- Plain bearing for the finger joints of a robot hand, one at each side of a joint.
- Pin: hardened steel, 3 mm, m6, fixed in the outer fork.
- Seats: reamed 4 mm H7, in aluminium. One host is 8.4 mm wide with cheeks of 2.5 mm; the other is 7.5 mm wide with cheeks of 1.5 mm. One bush must serve both.
- In the narrower host a spring coil of 5.5 mm inside diameter surrounds the pin between the cheeks.
- In the wider host a link 3 mm thick runs between the cheeks; with the finger straight, its edge comes within 2.3 mm of the pin's axis.
- Each fork is 0.65 mm wider than its host; the bush must also take the side rub.
- Motion: about 90° each way, 5,000 times a day, greased.
- Load on a joint: about 100 N in a grip, 880 N at rest in a hard push.
- 16,000 a year.

Two bushes share the joint's load, so length is what counts. The narrower host allows 7.5 / 2 = 3.75 mm each. At 3.7 mm the pair nearly meets in the middle and also fits the wider host, where each stands 1.2 mm past its cheek and clears the link by just under 0.3 mm. Over the full length the hard push gives 880 / (2 × 3.7 × 3) = 40 MPa. But the thin cheeks back only 1.5 mm of each bush, and the load gathers there: up to 880 / (2 × 1.5 × 3) = 98 MPa, and 11 MPa in a grip. Hard-drawn phosphor bronze yields above 300 MPa, so it bears the push at rest, and 11 MPa is modest for a slow, greased joint on hardened steel.

The shank runs on past the thin cheek, inside the spring's coil, with 0.7 mm to spare all round.

A flange 5.6 mm across and 0.3 mm thick takes the side rub and sets the press depth. Two of them leave 0.05 mm of end play in the fork.

It is turned and bored off the bar in one go, so bore and shank run true. The shank is 4.02 mm, js6, for a light press, with a small lead-in. The bore is 3.04 mm and closes by about 0.01 mm in its seat, which leaves the pin free.

The model, in CadQuery:

```python
"""Finger bush."""

import cadquery as cq

PIVOT_D = 3
LINK_PIN_D = 2.5
RUN = 0.03
BUSH_D, HUB_D, BUSH_FLANGE, BUSH_PRESS, BUSH_CLOSES = 4, 3.5, 0.3, 0.02, 0.01  # seats H7; a bush is bored wider by what it closes in its seat
LEAD_IN = 0.3
THUMB_ROD_END = (3.9, 3.9)
TONGUE_W, END_PLAY = 7.5, 0.05
LINK_T = 1.2
LINK_PLAY = 0.1
COUPLING_Z = 5.7
SWING_W = 8.4
TONGUE_Z = (4.7, 6.6)
BUSHES = {"finger": (PIVOT_D, BUSH_D, TONGUE_W / 2 - END_PLAY, 5.6, BUSH_FLANGE), "thumb": (PIVOT_D, BUSH_D, TONGUE_Z[1] - TONGUE_Z[0], 5.6, BUSH_FLANGE),
          "root hub": (LINK_PIN_D, HUB_D, LINK_T, 4.6, COUPLING_Z - SWING_W / 2 - LINK_PLAY),
          "drive hub": (PIVOT_D, BUSH_D, LINK_T, 5, COUPLING_Z - THUMB_ROD_END[1] / 2 - LINK_PLAY)}


def bush_profile(kind):
    """Its outside as (r, z), from the end that leads into the seat; the flange stands on z = 0."""
    _, hole, length, flange, thickness = BUSHES[kind]
    r, nose = (hole + BUSH_PRESS) / 2, LEAD_IN / 2
    return [(r - nose, -length), (r, nose - length), (r, 0), (flange / 2, 0), (flange / 2, thickness)]


def bush_bore(kind):
    return BUSHES[kind][0] + RUN + BUSH_CLOSES


kind = "finger"

side, r = bush_profile(kind), bush_bore(kind) / 2
result = (
    cq.Workplane("XZ")
    .polyline([(r, side[0][1]), *side, (r, side[-1][1])])
    .close()
    .revolve(360, (0, 0, 0), (0, 1, 0))
)
```
